Job: the lower cover of a wrist camera with its own lamps, on a robot that is often wiped down (IP54). Quantity: 1,000 a year.

Datum is the lens axis, with depths below the tool flange's face. The open rim lies 12.65 mm above that face and follows an oval 60 × 66 mm (superellipse, exponent 2.8); a gasket rests on it. The 18 mm lens ends at depth 46.

A lamp board, 44 × 46 mm with a 23.4 mm centre hole, has its outer face at depth 47.6. It's fixed to four posts at ±17.5 along the oval's short axis and ±11 along the long one. Their M3 threads also hold your part, by button-head screws (heads 5.7 mm across, 1.65 mm high) on nylon sealing washers, 7 mm across and 0.5 mm thick.

Three clear windows, 1.5 mm thick, are bonded in from inside: an 18.8 mm disc at the lens, and two of 26 × 13 mm with 4 mm corners, centred 19 mm to each side along the long axis. Lamp light mustn't reach the lens inside. Tools stand beside it, up to 42 mm from an axis 75 mm away along the oval's short axis; above them the robot's own flange reaches 42.5 mm.

Stray light decides the material's colour: black PC-ABS, moulded, and painted only outside. The wall is 2 mm. The sides draw in by 3.5 mm towards the face, which frees the part from its mould and keeps it at least 45 mm from the tool's axis.

The face lies at depth 52. A collar round the lens window rises 6 mm inside it and ends 2 mm past the lens's front, so no lamp shines straight across. Its 22.4 mm outside passes the board's hole with 0.5 mm all round.

Each lamp window lies in a rebate 0.8 mm deep, with a 1.5 mm ledge for the bond. The lens window lies on the floor inside the collar, with a ledge of the same width.

Four wells rise 4.4 mm from the face to the board. Their 1.8 mm floors clamp it against the posts, and the screw heads stay below the surface. A flute runs down each side. Its radius is 3.0 mm at the face and 2.8 mm at the top, which leaves about 1.3 mm of the wall behind it. Radii 0.4 mm larger would leave only about 0.9 mm, a strip that PC-ABS fills late and poorly.

The model, in CadQuery:

```python
"""Camera shell. Black inside. A collar round the lens and its window screens them from the lamps.

The origin lies on the tool's axis, 113 mm above the tool flange's face, and Z points up, away from the tools.
The lens axis is at X = 75, Y = 0.
"""

from math import cos, radians, sin, tan
import cadquery as cq

CAST_DRAFT = 2
MOULD_DRAFT = 1.4
PCB = 1.6
GASKET_GAP = 1.35
CAMERA_X = 75
CAMERA_DEEP = 30
CAMERA_WIDE = 33
CAMERA_SEAM = -99
CAMERA_FACE = -165
CAMERA_FULL = 2.8
CAMERA_TAPER = 3.5
CAMERA_BEZEL = (8, 0.4)
CAMERA_WALL = 2
SHELF_Z = -94
LAMP_POSTS = [(CAMERA_X + x, y) for x in (-17.5, 17.5) for y in (-11, 11)]
LAMP_POST = 65
LAMP_Y = 19
LAMP_WINDOW = (26, 13, 4)
LAMP_REBATE = 0.8
WINDOW_R = 9.4
WINDOW_LEDGE = 1.5
WINDOW_PLAY = 0.2
LENS_COLLAR_R = 11.2
LENS_COLLAR_H = 6


def lean(height, angle=CAST_DRAFT):
    return height * tan(radians(angle))


def eased(corners):
    """An outline's points; a third number on a corner is its chamfer."""
    points = []
    for before, corner, after in zip(corners[-1:] + corners[:-1], corners, corners[1:] + corners[:1]):
        here = cq.Vector(*corner[:2])
        cuts = [here + (cq.Vector(*p[:2]) - here).normalized() * corner[2] for p in (before, after)] if len(corner) > 2 else [here]
        points += [(p.x, p.y) for p in cuts]
    return points


def turned(corners):
    return cq.Workplane("XZ").polyline(eased(corners)).close().revolve(360, (0, 0, 0), (0, 1, 0))


def loop(points):
    edge = cq.Edge.makeSpline([cq.Vector(*p) for p in points], periodic=True, parameters=list(range(len(points) + 1)))
    return cq.Wire.assembleEdges([edge])


def full(angle, n):
    """A point of the unit superellipse: n = 2 is a circle, more is fuller."""
    c, s = cos(radians(angle)), sin(radians(angle))
    k = (abs(c) ** n + abs(s) ** n) ** (-1 / n)
    return c * k, s * k


def camera_oval(z, inset=0):
    return loop([(CAMERA_X + (CAMERA_DEEP - inset) * u, (CAMERA_WIDE - inset) * v, z) for u, v in (full(t, CAMERA_FULL) for t in range(0, 360, 10))])


def shell_skin(wall=0, step=0):
    """The camera's tapering lower half."""
    rows = [(CAMERA_SEAM - GASKET_GAP + wall, 0), ((CAMERA_SEAM + CAMERA_FACE) / 2, 0.36 * CAMERA_TAPER), (CAMERA_FACE + wall, CAMERA_TAPER)]
    return cq.Workplane(obj=cq.Solid.makeLoft([camera_oval(z, inset + wall + step) for z, inset in rows]))


LAMP_BOARD_Z, SHELL_FLOOR = SHELF_Z - LAMP_POST, CAMERA_FACE + CAMERA_WALL
LAMPS = [(CAMERA_X, way * LAMP_Y) for way in (1, -1)]


def lamp_windows(z, grow):
    """The outlines of both lamp windows at a height, grown all round."""
    length, width, r = LAMP_WINDOW
    return cq.Workplane("XY", origin=(0, 0, z)).pushPoints(LAMPS).rect(length - 2 * r, width - 2 * r).offset2D(r + grow)


def face_openings():
    """One for the lens, and one for the lamp on each side of it."""
    lens = (
        cq.Workplane("XY", origin=(CAMERA_X, 0, SHELL_FLOOR))
        .circle(WINDOW_R - WINDOW_LEDGE)
        .extrude(-CAMERA_WALL, taper=-MOULD_DRAFT)
    )
    lamps = lamp_windows(SHELL_FLOOR - LAMP_REBATE, -WINDOW_LEDGE).extrude(LAMP_REBATE - CAMERA_WALL, taper=-MOULD_DRAFT)
    return lens.union(lamps)


bore, slope = WINDOW_R + WINDOW_PLAY, lean(LENS_COLLAR_H, MOULD_DRAFT)

bezel = cq.Workplane("XY").box(3 * CAMERA_DEEP, 3 * CAMERA_WIDE, 2 * CAMERA_BEZEL[0]).translate((CAMERA_X, 0, CAMERA_FACE))
part = (
    shell_skin()
    .cut(bezel)
    .union(shell_skin(step=CAMERA_BEZEL[1]))  # the bezel round the face is set in
    .cut(shell_skin(CAMERA_WALL))
)

for way in (1, -1):  # a flute down each side, which leaves 1.3 of the wall
    top = cq.Vector(CAMERA_X - 19, way * 32.2, CAMERA_SEAM - 9)
    foot = cq.Vector(CAMERA_X - 16.5, way * 28.7, CAMERA_FACE - 2)
    length = (top - foot).Length
    flute = turned([(0, 0), (3, 0), (2.8, length, 1.5), (0, length)])
    part = part.cut(cq.Workplane(obj=flute.val().moved(cq.Plane(origin=foot, normal=top - foot).location)))

# wells for the four screws
seat = LAMP_BOARD_Z - PCB - CAMERA_FACE
boss = turned([(0, 1), (5.4, 1), (5.2, seat), (0, seat)])
well = turned([(0, 0), (3.8, 0), (3.7, seat - 1.8), (1.7, seat - 1.8), (1.7, seat), (0, seat)])
for x, y in LAMP_POSTS:
    part = part.union(boss.translate((x, y, CAMERA_FACE))).cut(well.translate((x, y, CAMERA_FACE)))

collar = turned([(bore, 0), (LENS_COLLAR_R, 0), (LENS_COLLAR_R - slope, LENS_COLLAR_H), (bore + slope, LENS_COLLAR_H)])
part = (
    part.union(collar.translate((CAMERA_X, 0, SHELL_FLOOR)))
    .cut(lamp_windows(SHELL_FLOOR, WINDOW_PLAY).extrude(-LAMP_REBATE, taper=MOULD_DRAFT))
    .cut(face_openings())
)

result = part
```
